We need the underside of a quadcopter's front arm closed by a piece that also carries the landing leg and clicks the arm into place. Datum: hinge axis at the arm's mid-height; x outward, z up, in mm.

The arm is a trough 7.2 wide inside with its lower edge at z −4.55; up to x 12.6 its edge is at −2.5, and up to x 14.5 its inside is 5.6 wide, narrowing to 3.1 at x 4.6 for a cover that must fit both the left arm and its mirror image, the right one. From x 12.8 to 16.4 a rib in the arm, 1.4 wide, comes down to z −0.8 and backs the cover. Round the rotor axis, x 52, its rim runs from radius 6.0 to 7.0. Beyond it the arm's hollow tip, with walls of 1.0 and its edge at z −3.8, narrows from 10.0 wide at x 57.3 to 2.8 at x 61.9. Screws of 1.2 enter from below at x 16.4, at 45.9 (y ±5.2) and at 59.5. The first one's boss ends at z −2.3, the others' at −2.7; at the pair the arm's walls are open up to that height, 4.1 wide. The motor, 7.0 in diameter, lies on the centreline from x 27.4 to 43.4. A 3.0 bush sits at x 52, its flange face at z −3.0, under a gear of radius 5.73. The fixed ear under the hinge has its face at z −2.7, with radial vee grooves 0.4 deep from radius 3.2 to the ear's edge, which is at 5.3 with the arm open and 5.5 with it folded.

The floor is at z −30.1. A landing pushes 7 N along the arm, 1 mm above it. 600,000 a year.

The landing decides the shape. At the leg's top the moment is 7 × 23.7 = 166 N·mm, and a cover held only behind the rotor would pry on the bush. So a round sole of 6.8 mm radius bears on the arm's rim, a spigot centres it, and the screw at the tip works against the pair behind the axis, 13.6 mm away. The leg tapers toward the foot and has a channel along its inner side, drawn from below. With that channel alone it would be 3.9 mm thick behind it at the top, against walls of about 1 mm, and would sink there, right under the bush seat. So the outer side has a channel too, 2.8 mm wide at the foot and drawn from below, which runs out 1 mm above the floor; that leaves a web of 1.0 mm at the foot and 1.6 mm at the top. The leg is 5.0 mm wide at the top, because at 6.2 mm the flanks beside the channels would be 2.0 mm thick; they are 1.5 mm at most. The flanks are thus thinner than the sole and spigot, together 1.85 mm. The web ends under the bush's hole, where only the sole's 0.85 mm is left, so it can still sink a little there; that would dent the hole's floor, which the bush clears by 0.05 mm. The landing bends the leg with up to about 14 MPa, a third of what ABS bears.

Toward the hinge the cover becomes a spring tongue, 1.7 mm thick and free from about x 12.8 to 3.4. A rib under its end sits 0.35 mm deep in the ear's groove. Riding out strains the tongue by roughly 1.5 × 1.7 × 0.35 / 8.9² = 1.1%, which suits ABS only if the tongue's root is rounded. The corner under it at x 12.6 lies where the strain is highest; a sharp one can about double the strain there, and repeated folding would crack it. With its radius of 0.8 mm, about half the tongue's thickness, the strain rises by only a fifth or so, to 1.3%.

Two saddles close round the motor from below. Moulding brings leg, spring, saddles and bush seat together in one piece, with no separate detent spring to buy or fit.

The model, in FreeCAD:

```python
"""Front arm cover."""

import math

import FreeCAD as App
import Part
from FreeCAD import Vector

WALL = 1.0
RIB = 1.1
DEEP_DRAFT = 0.6
PLAY = 0.1
SMALL_CLEAR = 1.3
SMALL_HEAD_ROOM = 2.5
CRUSH, CRUSH_ROOM = 0.045, 0.04  # how far a crush rib stands into what it holds, and the room between the ribs
FRONT_ARM = 52.0
FRONT_Z = 30.1
ARM_W = 9.4
ARM_H = 9.1
ROOT_H = 5.0
ARM_WALL = 1.0
ARM_SIDE = 1.1
STEP_X = 12.6
STEP_RUN = 1.0
ROOT_SIDE, ROOT_SIDE_X = 1.9, (3.8, 14.5)  # thicker flanks where the root is low
HEAD_DEPTH = 1.2
FORK_LOW = ROOT_H / 2 + 2 * PLAY
DETENT_X, DETENT_DEPTH = (3.4, 4.5), 0.35
TONGUE_T = 1.7
TONGUE_ROOT_R = 0.8  # under the tongue's root, which is in tension when the rib rides out
TONGUE_TIP = (4.75, 1.4)
ARM_SCREW_X = 16.4
LUG_BACK = 6.1
LUG_Y = 5.2
LUG_SEAT_D = 3.9
LUG_Z = (-2.7, 1.8)
LUG_SINK = 0.9
POD_R = 7.0
TIP = [(3.0, 5.0), (5.3, 5.0), (9.9, 1.4)]
TIP_BOTTOM = -3.8
TIP_SCREW_X, SOLE_R = 7.5, 6.8  # a landing goes through the tip screw and the rim of the pod
LEG_TOP, LEG_FOOT = (-2.4, 3.4, 2.5), (-1.8, 0.8, 2.2)  # inner edge, outer face, half width
MOTOR_D = 7.0
MOTOR_L = 16.0
MOTOR_BACK = 8.6
CRADLES = (12.8, 24.0)
CROWN_SECTIONS = [(4.8, 1.12), (5.25, 1.18), (5.7, 1.25)]  # radius, and the depth of the tooth's tip under the motor's axis
CROWN_R = CROWN_SECTIONS[-1][0]
BUSH_D = 3.0
BUSH_L = 1.5
BUSH_FLANGE_T = 0.3
SEAT_RIB_R = 0.3
LOWER_BUSH_Z = -3.0
MOTOR_PRESS = 0.08
SOLE_Z, FLOOR_T = -5.4, 1.2


def both(points):
    """Points of the left side, and their twins on the right."""
    return [(x, side * y) for x, y in points for side in (1, -1)]


def closed(half):
    """An outline from its left half."""
    return [*half, *[(x, -y) for x, y in reversed(half)]]


def pair(outline):
    """An outline on the left side, and its twin on the right."""
    return outline, [(x, -y) for x, y in outline]


def sense(outline):
    """1 for an outline that runs anticlockwise, else -1."""
    return 1 if sum(a[0] * b[1] - b[0] * a[1] for a, b in zip(outline, outline[1:] + outline[:1])) > 0 else -1


def inset(outline, by):
    """The outline with every side moved inward."""
    ring = zip(outline[-1:] + outline[:-1], outline, outline[1:] + outline[:1])

    def normal(a, b):
        return Vector(a[1] - b[1], b[0] - a[0], 0).normalize() * sense(outline)

    corners = [Vector(b[0], b[1], 0) + (normal(a, b) + normal(b, c)) * (by / (1 + normal(a, b).dot(normal(b, c)))) for a, b, c in ring]
    return [(p.x, p.y) for p in corners]


def plan(z, outline):
    """A closed wire through an outline (x, y) at a height."""
    points = [Vector(x, y, z) for x, y in outline[::sense(outline)]]
    return Part.makePolygon(points + points[:1])


def prism(z, outline, height):
    return Part.Face(plan(z, outline)).extrude(Vector(0, 0, height))


def side_view(y, outline):
    """A face through an outline (x, z) at y."""
    points = [Vector(x, y, z) for x, z in outline]
    return Part.Face(Part.makePolygon(points + points[:1]))


def drafted(z, height, *outlines, angle=DEEP_DRAFT):
    """Prisms that narrow upward from z, with sharp corners."""
    by = height * math.tan(math.radians(angle))
    return [Part.makeLoft([plan(z, outline), plan(z + height, inset(outline, by))], True, True) for outline in outlines]


def discs(z, centres, d, height):
    return [Part.makeCylinder(d / 2, height, Vector(x, y, z)) for x, y in centres]


def oblong(z, start, end, d, height):
    """A slot shape with its round ends centred on start and end."""
    a, b = Vector(start[0], start[1], z), Vector(end[0], end[1], z)
    along = (b - a).normalize() * (d / 2)
    across = Vector(-along.y, along.x, 0)
    wire = Part.Wire([
        Part.LineSegment(a - across, b - across).toShape(),
        Part.Arc(b - across, b + along, b + across).toShape(),
        Part.LineSegment(b + across, a + across).toShape(),
        Part.Arc(a + across, a - along, a - across).toShape(),
    ])
    return Part.Face(wire).extrude(Vector(0, 0, height))


def bush_seat(z, x, depth):
    """A bore with three round crush ribs, which alone touch the bush."""
    bore = Part.makeCylinder(BUSH_D / 2 + CRUSH_ROOM, depth, Vector(x, 0, z - depth))
    r = BUSH_D / 2 - CRUSH + SEAT_RIB_R
    angles = [math.radians(a) for a in (0, 120, 240)]
    ribs = discs(z - depth, [(x + r * math.cos(a), r * math.sin(a)) for a in angles], 2 * SEAT_RIB_R, depth)
    return bore.cut(ribs)


def tip_outline(length, by):
    return inset(closed([(length + x, y) for x, y in TIP]), by)


def lug_centres(length):
    return both([(length - LUG_BACK, LUG_Y)])


def pod_screws(length, leg):
    return lug_centres(length) + [(length + TIP_SCREW_X, 0)] * leg


def cover_profile(length):
    """The cover seen from the side: the spring tongue in the root, a step, and the floor."""
    low, root, step = -ARM_H / 2, -ROOT_H / 2, STEP_X + 1
    return [(DETENT_X[0], root), (step - STEP_RUN, root), (step, low), (length - 4, low), (length - 4, low + ARM_WALL), (length - POD_R, low + FLOOR_T), (step + 1.5, low + FLOOR_T), (step - STEP_RUN + 1.3, root + TONGUE_T), (DETENT_X[0], root + TONGUE_T)]


def leg_section(length, sizes, z):
    inner, outer, half = sizes
    return plan(z, closed([(length + inner, half), (length + outer - 0.8, half), (length + outer, half - 0.8)]))


length = FRONT_ARM
leg = True

low, half = -ARM_H / 2, ARM_W / 2 - ARM_SIDE - 0.15
inside, seat_z, seat_top = low + ARM_WALL, LUG_Z[0] + 0.4, LOWER_BUSH_Z - BUSH_FLANGE_T
tongue, rib_h, (tip_x, tip_y) = ARM_W / 2 - ROOT_SIDE - 0.15, FORK_LOW - ROOT_H / 2 + DETENT_DEPTH, TONGUE_TIP
beside_tongue = [(0, tip_y), (tip_x, tip_y), (tip_x + tongue - tip_y, tongue), (ROOT_SIDE_X[1] + 0.15, tongue), (ROOT_SIDE_X[1] + 0.15, ARM_W), (0, ARM_W)]

motor = Part.makeCylinder((MOTOR_D - MOTOR_PRESS) / 2, length, Vector(0, 0, 0), Vector(1, 0, 0))
saddles = [Part.makeBox(RIB, 2 * half, 2.6, Vector(length - back - RIB / 2, -half, low)).cut(motor) for back in CRADLES]

cover = side_view(half, cover_profile(length)).extrude(Vector(0, -2 * half, 0))
cover = cover.makeFillet(TONGUE_ROOT_R, [e for e in cover.Edges if abs(e.CenterOfMass.x - STEP_X) < 0.1])
cover = cover.cut([prism(low, outline, ARM_H) for outline in pair(beside_tongue)])
motor_l = MOTOR_L + 0.4
cover = cover.cut(Part.makeCylinder((MOTOR_D + PLAY / 2) / 2, motor_l, Vector(length - MOTOR_BACK + 0.2 - motor_l, 0, 0), Vector(1, 0, 0)))

# The sole bears on the pod's rim, and its spigot centres it in the pod
sole = Part.makeCylinder(SOLE_R, low - SOLE_Z, Vector(length, 0, SOLE_Z))
sole = sole.makeChamfer(0.5, [e for e in sole.Edges if abs(e.CenterOfMass.z - SOLE_Z) < 0.01])
cover = cover.fuse(sole).removeSplitter()
cover = cover.fuse(discs(low, [(length, 0)], 2 * (POD_R - ARM_WALL - PLAY), ARM_WALL)).removeSplitter()
tip = tip_outline(length, ARM_WALL + 0.15)
cover = cover.fuse(prism(TIP_BOTTOM, tip, LUG_Z[0] - TIP_BOTTOM)).removeSplitter()
tip_foot = prism(low, tip, TIP_BOTTOM - low).common(Part.makeCylinder(SOLE_R, TIP_BOTTOM - low, Vector(length, 0, low)))
cover = cover.fuse(tip_foot).removeSplitter()
if leg:
    screw_x = length + TIP_SCREW_X
    cover = cover.fuse(oblong(low, (screw_x - 3, 0), (screw_x, 0), LUG_SEAT_D, TIP_BOTTOM - low)).removeSplitter()
cover = cover.cut(discs(LOWER_BUSH_Z - PLAY, [(length, 0)], 2 * (CROWN_R + 0.25), 1))  # room for the gear
cover = cover.fuse(oblong(low, *lug_centres(length), LUG_SEAT_D, ARM_WALL)).removeSplitter()
cover = cover.fuse(discs(low, lug_centres(length), LUG_SEAT_D, LUG_Z[0] - low)).removeSplitter()

# Detent rib, motor saddles, screw wells and bush seat
cover = cover.cut(discs(low + LUG_SINK - 2, pod_screws(length, leg), SMALL_HEAD_ROOM - PLAY, 2))
x, root = DETENT_X[0], -ROOT_H / 2
detent = Part.makePolygon([Vector(x, 0, root - rib_h), Vector(x, rib_h, root), Vector(x, -rib_h, root), Vector(x, 0, root - rib_h)])
detent = Part.Face(detent).extrude(Vector(DETENT_X[1] - DETENT_X[0], 0, 0))
cover = cover.fuse([detent, *saddles]).removeSplitter()
cover = cover.fuse(discs(low, [(ARM_SCREW_X, 0)], SMALL_HEAD_ROOM + 2, seat_z - low)).removeSplitter()
cover = cover.cut(discs(low, [(ARM_SCREW_X, 0)], SMALL_HEAD_ROOM, HEAD_DEPTH))
cover = cover.cut(discs(low, [(ARM_SCREW_X, 0), *pod_screws(length, leg)], SMALL_CLEAR, 3))
cover = cover.fuse(discs(inside, [(length, 0)], BUSH_D + 2.2, seat_top - inside)).removeSplitter()
cover = cover.cut(bush_seat(seat_top, length, BUSH_L - BUSH_FLANGE_T + PLAY / 2))
mouth_r = (BUSH_D + 0.3) / 2
cover = cover.cut(Part.makeCone(mouth_r - 0.3, mouth_r, 0.3, Vector(length, 0, seat_top - 0.3)))
if leg:
    strut = Part.makeLoft([leg_section(length, LEG_TOP, SOLE_Z), leg_section(length, LEG_FOOT, -FRONT_Z)], True, True)
    cover = cover.fuse(strut).removeSplitter()
    channel = closed([(length + LEG_TOP[0] - 1, LEG_FOOT[2] - 0.8), (length + LEG_FOOT[1] - WALL, LEG_FOOT[2] - 1.0)])
    # The outer channel's floor starts just outside the foot, which stays whole
    outer_channel = closed([(length + LEG_FOOT[1] + 0.1, LEG_FOOT[2] - 0.8), (length + LEG_TOP[1] + 1, LEG_FOOT[2] - 0.8)])
    cover = cover.cut(drafted(-FRONT_Z, FRONT_Z + SOLE_Z, channel, outer_channel))

result = cover.removeSplitter()
Part.show(result)
```
